Two equal bevel gears turn a drive from level to upright, and this housing holds them. Zero is the middle of its underside; y runs to the rear.

- It stands on 2 × 4 studs, 4.8 × 1.7 at 8 mm pitch, the long way along y.
- A 4.8 mm cross axle enters from the front at height 8.5. An upright one stands at x = y = 0, and its tip should end at 4.95.
- The axes meet at height 8.5. From there each gear's nose is at 4.2, its back at 7.3, and an 8.8 mm collar ends at 8.2. The gears are 12.8 across.
- A studded plate, 2 × 4, closes the top with its underside at 16. It is the upright axle's upper bearing.
- A brick tower stands behind at y = 16.1, and a coupler ends in front at y = −17.8.

Torque peaks at 0.026 N m in a stall, and speed stays under 170 rpm, with plastic running dry. People should see the gears. Make one a year.

The gears mesh properly only at their mounting distance, so the heart of this piece is a central stop, 8.3 mm square, with its top at 12.65. The input gear's nose meets its side and the upper gear lies on its top, each with 0.05 of play. Guides on the end walls keep the input gear from backing out by more than 0.2.

The stop is also the lower bearing: a blind 4.9 hole down to a floor at 4.9, which sets the axle's height. Its last 2 mm are 5.3 wide, so that the drill runs out there and the tip turns free.

The input gear reaches down to 2.1, below the floor's top at 3.2, hence a window 8.4 wide on each side of the stop. The sides stay open to view. Both end walls have a drilled bearing in a 7 mm boss, with ribbed pockets round it. Wings with hollow studs take further bricks.

It is printed in tough resin, studs up, and the bearings are drilled afterwards. One piece pays for no mould.

The part in build123d (millimetres):

```python
"""Gearbox casing."""

from build123d import *

PITCH = 8
PLATE_H = 3.2
PLAY = 0.2  # a brick is this much shorter than its pitches
STUD_D = 4.8
STUD_H = 1.7
STUD_EDGE = 0.3  # lead-in
STUD_BORE = 3.2
CLUTCH = 0.08  # interference on a printed stud, which a hand must part again
SEAT_H = 2  # straight room for the studs below
ROOF = 1.6
HOLE_D = 4.9  # drilled to size where an axle runs
TUBE_D = 7  # hollowed where it grips a stud
BASE_T = 1.5
AXLE_SHORT = 0.4  # an axle is this much shorter than its pitches
LEAD_IN = 0.3
GEAR_AXLE_L = 4 * PITCH - AXLE_SHORT
MIRROR_AXLE_L = 6 * PITCH - AXLE_SHORT
BEVEL_NOSE = 4.2  # this and the next one: from the point where the shafts meet
BEVEL_BACK = 7.3
BEVEL_PLAY = 0.2  # behind each bevel, to the cover or the guides
COLLAR_D = 8.8
CASING_H = 16
CASING_END = 2 * PITCH - PLAY / 2
CASING_AXIS = 8.5
CASING_FRAME = 1.3
CASING_RIB = 1
CASING_POCKET = 6
CASING_BOSS_D = 7
GROOVE_W = COLLAR_D + 0.4
GROOVE_DEPTH = 0.5
GUIDE_W = 1
END_PLAY = 0.05
STOP_W = 2 * (BEVEL_NOSE - END_PLAY)  # holds the input bevel at its mounting distance
CASING_STOP = CASING_AXIS + BEVEL_NOSE - END_PLAY  # the upper bevel lies on it
WINDOW_W = 8.4  # in the floor, for the input bevel
RUN_OUT = (HOLE_D + 0.4, 2)  # across, high: relief at the foot of the blind bearing, where the drill ends and the axle's tip turns free
JOINER_SOCKET = 7.8
CASING_Z = BASE_T + PLATE_H
MIRROR_AXLE_Z = BASE_T + END_PLAY  # a second upright axle, in the tower behind; its tip runs on the baseplate under it all
JOINER_Z = MIRROR_AXLE_Z + MIRROR_AXLE_L - JOINER_SOCKET
GEAR_TOP = JOINER_Z - PLAY / 2  # top of this casing's upright axle, level with a pinion on the second one; the joiner above that pinion stays 0.1 clear of it
GEAR_AXLE_Z = GEAR_TOP - GEAR_AXLE_L  # its tip runs on the floor of the casing's bearing
CASING_FLOOR = GEAR_AXLE_Z - END_PLAY - CASING_Z
UP = (Align.CENTER, Align.CENTER, Align.MIN)
DOWN = (Align.CENTER, Align.CENTER, Align.MAX)


def stud(hollow=False):
    with BuildPart() as part:
        Cylinder(STUD_D / 2, STUD_H, align=UP)
        chamfer(part.edges().sort_by(Axis.Z)[-1], STUD_EDGE)
        if hollow:
            Cylinder(STUD_BORE / 2, STUD_H, align=UP, mode=Mode.SUBTRACT)
    return part.part


def stud_room(columns, rows):
    """Inside size of a brick whose walls grip the studs."""
    return (columns - 1) * PITCH + STUD_D - CLUTCH, (rows - 1) * PITCH + STUD_D - CLUTCH


def tube():
    with BuildSketch() as sketch:
        Circle(TUBE_D / 2)
        with GridLocations(PITCH, PITCH, 2, 2):
            Circle((STUD_D - CLUTCH) / 2, mode=Mode.SUBTRACT)
    return sketch.sketch


width, wing_z = 2 * PITCH - PLAY, CASING_H - PLATE_H
pocket_z = (PLATE_H + 0.2, CASING_H - CASING_FRAME)
with BuildPart() as half:
    with BuildSketch(Plane.XY.offset(wing_z)):  # end wall and floor
        Rectangle(width, 2 * CASING_END)
    extrude(amount=-wing_z)
    with BuildSketch(Plane.XY.offset(wing_z)):  # wing
        with Locations((0, CASING_END)):
            Rectangle(4 * PITCH - PLAY, PITCH, align=(Align.CENTER, Align.MAX))
    extrude(amount=PLATE_H)
    split(bisect_by=Plane.XZ, keep=Keep.BOTTOM)
    with BuildSketch(Plane.YZ):  # gear room, open at both sides
        Polygon((-1, PLATE_H), (PITCH, PLATE_H), (PITCH, CASING_H), (-1, CASING_H), align=None)
    extrude(amount=2 * PITCH, both=True, mode=Mode.SUBTRACT)
    with BuildSketch(Plane.XY.offset(PLATE_H)):  # guides behind the bevel's disc
        with Locations((0, BEVEL_BACK + BEVEL_PLAY)), GridLocations(GROOVE_W + GUIDE_W + 0.6, 0, 2, 1):
            Rectangle(GUIDE_W + 0.2, 1.4, align=(Align.CENTER, Align.MIN))
    extrude(amount=wing_z)
    with BuildSketch(Plane.XY.offset(CASING_H)):  # groove for the bevel's collar
        with Locations((0, PITCH)):
            Rectangle(GROOVE_W + 0.2, 2 * GROOVE_DEPTH)
    extrude(amount=-wing_z, mode=Mode.SUBTRACT)
    with Locations((0, STOP_W / 2, 0)):
        Box(WINDOW_W, BEVEL_BACK + BEVEL_PLAY + 0.1 - STOP_W / 2, PLATE_H, align=(Align.CENTER, Align.MIN, Align.MIN), mode=Mode.SUBTRACT)
    with BuildSketch(Plane.XZ.offset(-CASING_END)) as pockets:  # ribbed end face
        with Locations((0, sum(pocket_z) / 2)):
            Rectangle(width - 2 * CASING_FRAME, pocket_z[1] - pocket_z[0])
        with Locations((0, CASING_AXIS)):
            Rectangle(width, CASING_RIB, mode=Mode.SUBTRACT)
            Circle(CASING_BOSS_D / 2, mode=Mode.SUBTRACT)
    extrude(amount=CASING_POCKET, mode=Mode.SUBTRACT)
    with Locations(Location((0, CASING_END, CASING_AXIS), (-90, 0, 0))):
        CounterSinkHole(HOLE_D / 2, HOLE_D / 2 + LEAD_IN, depth=PITCH + 1, counter_sink_angle=90)
    with Locations((0, 1.5 * PITCH, wing_z)), GridLocations(3 * PITCH, 0, 2, 1):
        Box(*stud_room(1, 1), SEAT_H, align=UP, mode=Mode.SUBTRACT)
    with Locations((0, 1.5 * PITCH, CASING_H)), GridLocations(PITCH, 0, 4, 1):
        add(stud(hollow=True))
with BuildPart() as casing:
    add(half.part)
    mirror(about=Plane.XZ)
    with BuildSketch(Plane.XY.offset(PLATE_H)):  # central stop: the upper bevel lies on it
        Rectangle(STOP_W, STOP_W)
    extrude(amount=CASING_STOP - PLATE_H)
    with BuildSketch():
        Rectangle(*stud_room(2, 4))
        add(tube(), mode=Mode.SUBTRACT)
        Circle(HOLE_D / 2)
    extrude(amount=SEAT_H, mode=Mode.SUBTRACT)
    with BuildSketch(Plane.XY.offset(SEAT_H)):  # hollow from below
        Circle(HOLE_D / 2)
    extrude(amount=CASING_FLOOR - ROOF - SEAT_H, mode=Mode.SUBTRACT)
    with Locations((0, 0, CASING_STOP)):  # lower bearing of the gear axle, which is pressed home onto its floor
        Cylinder(HOLE_D / 2, CASING_STOP - CASING_FLOOR, align=DOWN, mode=Mode.SUBTRACT)
        Cone(HOLE_D / 2 - LEAD_IN, HOLE_D / 2 + LEAD_IN, 2 * LEAD_IN, align=DOWN, mode=Mode.SUBTRACT)
    with Locations((0, 0, CASING_FLOOR)):
        Cylinder(RUN_OUT[0] / 2, RUN_OUT[1], align=UP, mode=Mode.SUBTRACT)

result = casing.part
```
